On a 2 mm cabinet wall with an 18 mm cut-out and four M4 screws on a 19 mm square, this body insulates a 1000 V pin and receives a plug that swivels under lock; 100,000 a year, IP67 over a 1.5 mm gasket. In front of the panel's outer face, the 6 mm pin's nose stands at 9.2, and the 5.9 mm nylon touch tip moulded on it ends at 16.2; behind it, the pin is 10 mm thick from 1.8, 8.5 from 6.8, and an 11.5 mm barrel from 9.3 to 29.7, the last 15 bare, with 8 mm clearance and 14 mm creepage to the panel. The plug's face is at 9.7 and its 18 mm well ends at 18, round a 13.6 mm seal on an 11 mm boss; its latch, at 15.5 and radius 7.7, pulls with 150 N, and its turning 11 mm sleeve has five 1.4 mm keys to radius 6.4, ending at 0.3. The other polarity's plug has four keys, and must stop before its socket reaches the pin's metal.

Glass-filled V-0 nylon is moulded straight round the pin, whose waist locks it in. Behind the panel an Ø16.5 boss rises 14.7 mm from the panel's outer face and leaves the barrel bare beyond it. Its three ribs lengthen the surface path to over 18 mm.

The 28 mm flange has a 1.2 mm deep recess, so its rim meets the panel when the gasket is squeezed by 20%.

In front, the Ø17.8 collar has an unbroken latch groove of Ø15.3, which lets the plug swivel. The rim in front of it is 2 mm deep and tapers to 16.8 mm to push the latch aside. Four ribs, 5.4 mm long, stop the plug's face; their small ends are the weak place under a heavy push.

Inside, the keyways flare and meet in crests that steer the keys into line. One crest leads by 0.6 mm, so the sleeve cannot balance on all five. Ribs and groove open sideways for slides.

The part in build123d (millimetres):

```python
"""Receptacle housing: z runs from the flange's front face toward the barrel, and the panel's outer face is at z = 4.3.
PIN_Z and FLANGE_Z count from the plug's back."""

from math import radians, sin, tan
from build123d import *

DRAFT = 0.6
SLOPE = tan(radians(DRAFT))
PLAY = 0.1  # a side, where mouldings slide
ON_BASE = (Align.CENTER, Align.CENTER, Align.MIN)
BARREL_D = 11.5
BARREL_OUT = 15
ELBOW_H = 20
FLANGE, FLANGE_R, FLANGE_T, RIM_W, RECESS = 28, 3, 4.3, 1, 1.2
HOLE_D, HOLE_PITCH = 4.5, 19  # ISO 273 clearance for M4
BOSS_D, BOSS_ROOT, BOSS_TOP = 16.5, 14.6, 19
BOSS_FOOT, SHED_D, SHED_W, SHED_PITCH, SHEDS, LIP_T = 7.2, 16.2, 1.6, 2.8, 3, 0.6
SHUT_OFF_D, SHUT_OFF_DEPTH = 12.6, 0.3
COLLAR_D, COLLAR_BORE, COLLAR_MOUTH, COLLAR_L = 17.8, 13, 14.4, 13.4
CATCH_W, CATCH_LEAD, CATCH_END, GROOVE_D, GROOVE_W = 2, 1.4, 16.8, 15.3, 2.4
GROOVE_RAMP = 2.4  # the groove's flank is drawn out to clear the latch's long ramp
STOP_L, STOP_W, STOP_R = 5.4, 1.2, 10
KEYED_Z, FUNNEL_L, FLOOR_Z = -6.7, 4, 4.4  # the other polarity's four keys stop here, before the pin's metal reaches the socket
CREST_LAG = 0.6  # one crest between the keyways leads the others, and decides which way the sleeve turns
FLANGE_Z = ELBOW_H + STOP_L
PIN_D, TIP_D = 6, 5.9
PIN_Z = 20.5
PIN_LEAD = 0.3
STUD_D, STUD_L, STUD_NECK_D, STUD_NECK_L, STUD_NECK_Z = 3.5, 5.8, 2.5, 0.9, -3.9  # the touch tip is moulded over this necked stud
SHANK_Z, SHANK_D, SHANK_L, WAIST_D, WAIST_L = 11, 10, 5, 8.5, 2.5  # knurl and waist lock it in the boss
PIN_L = FLANGE_Z + BOSS_TOP + BARREL_OUT - PIN_Z
SLEEVE_D = 11
KEYS, KEY_ANGLE, KEY_W, KEY_R = 5, 18, 1.2, 6.4


def turned(*outline):
    """A solid about z from (diameter, z) corners."""
    with BuildPart() as solid:
        with BuildSketch(Plane.XZ):
            Polygon(*[(d / 2, z) for d, z in outline], align=None)
        revolve(axis=Axis.Z)
    return solid.part


def drafted(d, length):
    """The diameter that d opens to over a length of draft."""
    return d + 2 * length * SLOPE


def pin_blank():
    waist, head = SHANK_Z + SHANK_L, STUD_NECK_Z - STUD_NECK_L
    return turned((0, -STUD_L), (STUD_D, -STUD_L), (STUD_D, head), (STUD_NECK_D, head), (STUD_NECK_D, STUD_NECK_Z), (STUD_D, STUD_NECK_Z), (STUD_D, 0),
                  (TIP_D, 0), (PIN_D, PIN_LEAD), (PIN_D, SHANK_Z), (SHANK_D, SHANK_Z), (SHANK_D, waist), (WAIST_D, waist),
                  (WAIST_D, waist + WAIST_L), (BARREL_D, waist + WAIST_L), (BARREL_D, PIN_L), (0, PIN_L))


def keyed_bore():
    """The collar's bore. The keyways flare until they meet in crests, so that they turn the key sleeve into line."""
    half, keyed_d = KEY_W / 2 + 2 * PLAY, SLEEVE_D + 4 * PLAY
    wide = (KEY_R + 4 * PLAY) * sin(radians(180 / KEYS))

    def flank(side, leads):
        crest = KEYED_Z if leads else KEYED_Z + CREST_LAG
        throat = crest + FUNNEL_L
        return [(side * wide, -COLLAR_L), (side * wide, crest), (side * (half + (FLOOR_Z - throat) * SLOPE), throat), (side * half, FLOOR_Z)]

    with BuildPart() as bore:
        add(turned((0, -COLLAR_L), (COLLAR_D, -COLLAR_L), (COLLAR_D, KEYED_Z), (drafted(keyed_d, FLOOR_Z - KEYED_Z), KEYED_Z), (keyed_d, FLOOR_Z), (0, FLOOR_Z)))
        for i in range(KEYS):
            with BuildSketch(Plane.YZ.rotated((0, 0, KEY_ANGLE + i * 360 / KEYS)).offset(SLEEVE_D / 3)):
                Polygon(*flank(1, i == 0), *reversed(flank(-1, i == 1)), align=None)
            extrude(amount=KEY_R)
        add(turned((0, -COLLAR_L), (COLLAR_MOUTH, -COLLAR_L), (drafted(COLLAR_BORE, FLOOR_Z + COLLAR_L - 0.8), 0.8 - COLLAR_L), (COLLAR_BORE, FLOOR_Z), (0, FLOOR_Z)),
            mode=Mode.INTERSECT)
    return bore.part


seat, mouth = FLANGE_T - RECESS, -COLLAR_L
groove = mouth + CATCH_W
with BuildPart() as housing:
    # Flange, gasket recess and screw holes
    with BuildSketch():
        RectangleRounded(FLANGE, FLANGE, FLANGE_R)
    extrude(amount=FLANGE_T, taper=DRAFT)
    with BuildSketch(Plane.XY.offset(seat)):
        RectangleRounded(FLANGE - 2 * RIM_W, FLANGE - 2 * RIM_W, FLANGE_R - RIM_W)
    extrude(amount=RECESS, taper=-2, mode=Mode.SUBTRACT)
    with GridLocations(HOLE_PITCH, HOLE_PITCH, 2, 2):
        Cone(HOLE_D / 2, drafted(HOLE_D, seat) / 2, seat, align=ON_BASE, mode=Mode.SUBTRACT)
    # Boss with creepage ribs
    add(turned((0, seat), (drafted(BOSS_D, BOSS_FOOT - seat), seat), (BOSS_D, BOSS_FOOT), (BOSS_ROOT, BOSS_FOOT), (BOSS_ROOT, BOSS_TOP), (0, BOSS_TOP)))
    with BuildSketch(Plane.XZ):
        with Locations([(SHED_D / 2, BOSS_FOOT + (i + 1) * SHED_PITCH) for i in range(SHEDS)]):
            RectangleRounded(2, SHED_W, 0.5, align=Align.MAX)
        with Locations((BOSS_D / 2, BOSS_FOOT + SHEDS * SHED_PITCH)):
            Rectangle(2, LIP_T, align=(Align.MAX, Align.CENTER))
    revolve(axis=Axis.Z)
    # Collar with its tapered rim and latch groove, and four ribs that stop on the plug
    add(turned((0, 0), (COLLAR_D, 0), (COLLAR_D, groove + GROOVE_W + GROOVE_RAMP), (GROOVE_D, groove + GROOVE_W), (GROOVE_D, groove),
               (COLLAR_D, groove), (COLLAR_D, mouth + CATCH_LEAD), (CATCH_END, mouth), (0, mouth)))
    fillet(housing.edges().sort_by(Axis.Z)[0], 0.3)
    with BuildSketch(), PolarLocations(STOP_R, 4):
        RectangleRounded(2, STOP_W, 0.4, align=(Align.MAX, Align.CENTER))
    extrude(amount=-STOP_L, taper=DRAFT)
    add(keyed_bore(), mode=Mode.SUBTRACT)
    # The pin is moulded in, and the sleeve that holds it leaves a sunk ring
    with Locations((0, 0, BOSS_TOP)):
        Hole(SHUT_OFF_D / 2, SHUT_OFF_DEPTH)
    add(Pos(Z=PIN_Z - FLANGE_Z) * pin_blank(), mode=Mode.SUBTRACT)

result = housing.part
```
